Two vertical 16 mm rods guide the head of our heat sealer. Each needs a housing for its bushes, hung in the 15 mm deck.

Datum: the rod's axis and the deck's top. The deck has a 34 mm H7 bore and M4 threads on a 30 mm square. Room: 39 mm square on top, 115 mm below.

Inside go two ball bushes, 28 x 37 mm, with a 12 mm long grease ring between them and a 28 x 1.2 mm circlip to hold them. An M6 grease nipple must reach the ring's middle, from 45° between front and outer side. A 21 mm spring round the rod stands on top with up to 54 N.

The seam lies 7 mm ahead of the rods, so each housing takes 853 x 7 / 2 = 3,000 N·mm of tilt. A bush is rated at 774 N. Make 600 a year.

Two bushes only run freely if they share one axis, square to the deck. So both sit in a single 28 mm bore, turned in the same chucking as the flange's seat. Their centres are 37 + 12 = 49 mm apart, and the tilt loads each with 3,000 / 49 = 61 N, far below 774 N.

The bushes go in from below against a shoulder. The circlip groove starts 86 mm from the shoulder, the length of both bushes and the ring.

The barrel is 33.95 mm, to slide into the deck's bore, which leaves a 3 mm wall. The 8 mm flange is milled to 38 mm square to fit the room on the deck. A recess in its top, 22 mm wide and 2 mm deep, centres the spring. The M6 grease hole lies 40 mm below the flange's seat, clear of the deck.

Free-cutting bar suits this amount of turning; the sleeve is blackened.

The part in CadQuery (millimetres):

```python
"""Guide sleeve. Hangs through the deck by its flange, whose seat lies on z = 0; both bushes go in from below."""

import cadquery as cq

CLEAR = {3: 3.4, 4: 4.5, 5: 5.5, 6: 6.6, 8: 9, 10: 11}
SIDES = (-1, 1)
CORNER, EDGE = 1, 0.5  # chamfers on the barrel's lower end, and on top of the flange's round corners and at the bore's mouth
SLIP = 0.05  # comes off a shaft that slides in an H7 bore
BUSH_D = 28
BUSH_L = 37
SPACER_L = 12
GUIDE_D, GUIDE_L, GUIDE_FLANGE, GUIDE_FLANGE_D, GUIDE_FLANGE_T = 34, 87, 38, 51, 8
GUIDE_SHOULDER, GUIDE_THROAT, SPRING_SEAT = 3, 17, (22, 2)
GUIDE_SPOTS = [(i * 15, j * 15) for i in SIDES for j in SIDES]
CIRCLIP_GROOVE = 29.4
CIRCLIP_SLOT = 1.3
BUSH_ZS = (GUIDE_SHOULDER - BUSH_L, GUIDE_SHOULDER - 2 * BUSH_L - SPACER_L)
GREASE_D = 6
GREASE_ANGLE = -45
GREASE_Z = BUSH_ZS[0] - SPACER_L / 2

flange = (
    cq.Workplane("XY")
    .circle(GUIDE_FLANGE_D / 2)
    .extrude(GUIDE_FLANGE_T)
    .faces(">Z")
    .edges()
    .chamfer(EDGE)
    .intersect(cq.Workplane("XY").rect(GUIDE_FLANGE, GUIDE_FLANGE).extrude(GUIDE_FLANGE_T))
)
barrel = (
    cq.Workplane("XY")
    .circle((GUIDE_D - SLIP) / 2)
    .extrude(-GUIDE_L)
    .faces("<Z")
    .edges()
    .chamfer(CORNER)
)

# An H7 bore with a lead-in.
sleeve = (
    flange.union(barrel)
    .faces("<Z")
    .workplane(origin=(0, 0, -GUIDE_L))
    .hole(BUSH_D, GUIDE_L + GUIDE_SHOULDER)  # LM16 bushes
    .faces("<Z")
    .edges(cq.selectors.RadiusNthSelector(0))
    .chamfer(EDGE)
)

circlip_groove = (
    cq.Workplane("XY", origin=(0, 0, BUSH_ZS[1]))
    .circle(CIRCLIP_GROOVE / 2)
    .extrude(-CIRCLIP_SLOT)
)
sleeve = sleeve.cut(circlip_groove)  # DIN 472 circlip

sleeve = (
    sleeve.faces(">Z")
    .workplane(origin=(0, 0, GUIDE_FLANGE_T))
    .cboreHole(GUIDE_THROAT, *SPRING_SEAT, depth=GUIDE_FLANGE_T)
    .faces(">Z")
    .workplane(origin=(0, 0, GUIDE_FLANGE_T))
    .pushPoints(GUIDE_SPOTS)
    .hole(CLEAR[4], GUIDE_FLANGE_T)
)

grease_port = (
    cq.Workplane("YZ", origin=(0, 0, GREASE_Z))
    .circle(GREASE_D / 2)
    .extrude(GUIDE_D / 2)
    .rotate((0, 0, 0), (0, 0, 1), GREASE_ANGLE)
)

result = sleeve.cut(grease_port)
```
